Two wheel bearings of 120 mm bore are pressed into a hub with an 8 mm gap between them, and this ring keeps their inner rings, 129.6 mm across, that same 8 mm apart. It lies loose and out of reach until a fixed axle of 119.95 mm, with a nose chamfered to 117, is pushed through all three, so it must not drop out of the nose's way; around it, a separate ring of 143 mm bore turns with the wheel. The need is 1,500 a year.

A plain ring would keep the distance but fall to the bottom of the gap, and the axle's nose would catch on it. So I give it a thin collar, 3 mm wide and 142 mm across. The collar rests in the 143 mm ring around it and holds the spacer about half a millimetre from centre. The 120.1 mm bore has 0.7 mm chamfers, so the nose finds its way in and lifts the spacer true. After that the collar runs clear of the turning ring.

The body is 127 mm outside, so it touches only the bearings' inner rings. Its length is 8 mm, the same as the gap. The side loads on the faces are light, so 6061 tube will do, turned and parted off, then turned from behind.

The part in CadQuery (millimetres):

```python
"""Inner spacer. Between the wheel bearings' inner rings. Its collar keeps it within 0.6 of the axis until the fixed axle's nose finds it"""

import cadquery as cq

EASY = 0.1
WHEEL_BEARING_BORE = 120
SPACER_WIDTH = 8

OUTER_SPACER_BORE, INNER_SPACER_D, COLLAR_WIDTH = 143, 127, 3
COLLAR_D, COLLAR_FROM = OUTER_SPACER_BORE - 1, (SPACER_WIDTH - COLLAR_WIDTH) / 2

collar = (
    cq.Workplane("XY", origin=(0, 0, COLLAR_FROM))
    .circle(COLLAR_D / 2)
    .extrude(COLLAR_WIDTH)
    .edges("%CIRCLE")
    .chamfer(0.4)
)

body = (
    cq.Workplane("XY")
    .circle(INNER_SPACER_D / 2)
    .extrude(SPACER_WIDTH)
    .edges("%CIRCLE")
    .chamfer(0.4)
    .union(collar)
    .faces(">Z")
    .workplane(origin=(0, 0, SPACER_WIDTH))
    .hole(WHEEL_BEARING_BORE + EASY)
    .edges("%CIRCLE")
    .edges(cq.selectors.RadiusNthSelector(0))
    .chamfer(0.7)
)

result = body
```
